Background: a glowing line runs down each edge of a robot's nose and on to a sensor pod. This piece is the lower stretch, in a vertical face 3 mm thick. Points are x from the robot's centre line and height above the floor, in mm.

- Nose edge, to which it is fixed: (45, 408) to (96, 330), then level to (111, 330).
- The neighbouring cover's edge starts at (59, 408) and runs down beside it. Near the bottom that cover has a slot from height 328.5 to 338.5, which ends at x 127.5, by the pod.
- The upper light begins at height 408.
- An LED strip, 64 × 6 × 2 mm, sits behind the sloping stretch.
- The right side mirrors the left.
- Seen from outside, flush with the face; wiped with detergent.
- 800 a year.

Light has to come through the sloping stretch and travel on to the pod, where there are no LEDs. Tinted cyan acrylic does the first: it glows over the strip. Over an air gap it leads hardly any light into the foot, because what enters the flat back through air bends to within 42° of square and leaves by the front. So I bed the strip in clear neutral-cure silicone over its whole 64 × 6 mm, with no air between. Rays up to about 71° from square then get in. The front throws back those beyond 42°, and they meet the back again 5 to 17 mm further on: on silicone they go out again, past its end they stay in the sheet. So it is mainly the strip's lowest 17 mm that feeds the foot. The back of the foot is rubbed matt from x 106 to 126 to let them out; the front stays smooth and wipes clean. How bright the foot then is, a first piece must show. I use 3 mm, the thickness of the face, so that it lies flush.

The sloping arm widens downward from 12 to about 15 mm measured level, which is 10 to 12 mm across. It covers the 6 mm strip with about 2 mm or more to spare on each side. The foot is 7 mm high and runs out to x 126, with 1.5 mm of air in the neighbour's slot. The same gap parts it from the upper light. Its inner edge follows the nose with 0.05 mm for the adhesive, and the corners are rounded to 1.9 mm.

It is laser-cut from flat sheet and has no holes or bevels, so the same piece turned over fits the right side. The foot is rubbed matt only once the piece's side is chosen, on the face that becomes its back; from then on it is a left or a right one.

CAD program (build123d, mm):

```python
"""Short light."""

import math
from build123d import *

WALL = 3
SHOULDER_Z = 880
NOSE_TOP_Y, NOSE_LOW_Y, WAIST_Z = -344, -408, 408
LONG_LIGHT = [(140, 795), (129, 795), (109, 700), (104, 692), (45, WAIST_Z), (57, WAIST_Z)]
SHORT_LIGHT = [(58, WAIST_Z - 1.5), (106, 337), (126, 337), (126, 330), (96, 330), (46, WAIST_Z - 1.5)]
Z = Vector(0, 0, 1)


def facet(a, b, c):
    """The plane of the skin through three points; its normal points outward."""
    a, b, c = Vector(a), Vector(b), Vector(c)
    normal = (b - a).cross(c - a).normalized()
    normal *= math.copysign(1, normal.dot(a - Vector(0, -50, 600)))
    return Plane(a, x_dir=Z.cross(normal), z_dir=normal)


def across(a, b):
    """A facet that runs across the robot through two points y, z."""
    return facet((0, *a), (1, *a), (0, *b))


def on(plane, x=None, y=None, z=None, inset=0):
    """The point of a facet, or that far inside it, that has two given coordinates."""
    given, normal = [x, y, z], tuple(plane.z_dir)
    k = given.index(None)
    rest = sum(v * n for v, n in zip(given, normal) if v is not None)
    given[k] = (plane.z_dir.dot(plane.origin) - inset - rest) / normal[k]
    return Vector(*given)


def outline(plane, points, r=0, grow=0):
    """A sketch on the plane through points in space, seen along its normal, or through points of the plane."""
    corners = [tuple(p) if len(tuple(p)) == 2 else tuple(plane.to_local_coords(Vector(p)))[:2] for p in points]
    with BuildSketch(plane) as sketch:
        Polygon(*corners, align=None)
        if grow:
            offset(amount=grow, kind=Kind.INTERSECTION)
        if r:
            fillet(sketch.vertices(), r)
    return sketch.sketch


def sheet(sketch, way, t):
    extrude(sketch, amount=t, dir=way)


NOSE = across((NOSE_TOP_Y, SHOULDER_Z), (NOSE_LOW_Y, WAIST_Z))
NOSE_LOW = across((NOSE_LOW_Y, WAIST_Z), (NOSE_LOW_Y, 0))


def on_nose(x, z):
    return on(NOSE if z > WAIST_Z else NOSE_LOW, x=x, z=z)


def light_plane(points):
    return NOSE if points is LONG_LIGHT else NOSE_LOW


points = SHORT_LIGHT

plane = light_plane(points)
with BuildPart() as light:
    sheet(outline(plane, [on_nose(*p) for p in points], 1.9, -0.15 if plane is NOSE else -0.05), -plane.z_dir, WALL)

# The LED strip is bedded on the slope's back in clear silicone; the foot's back is rubbed matt from x 106 to 126
result = light.part
```
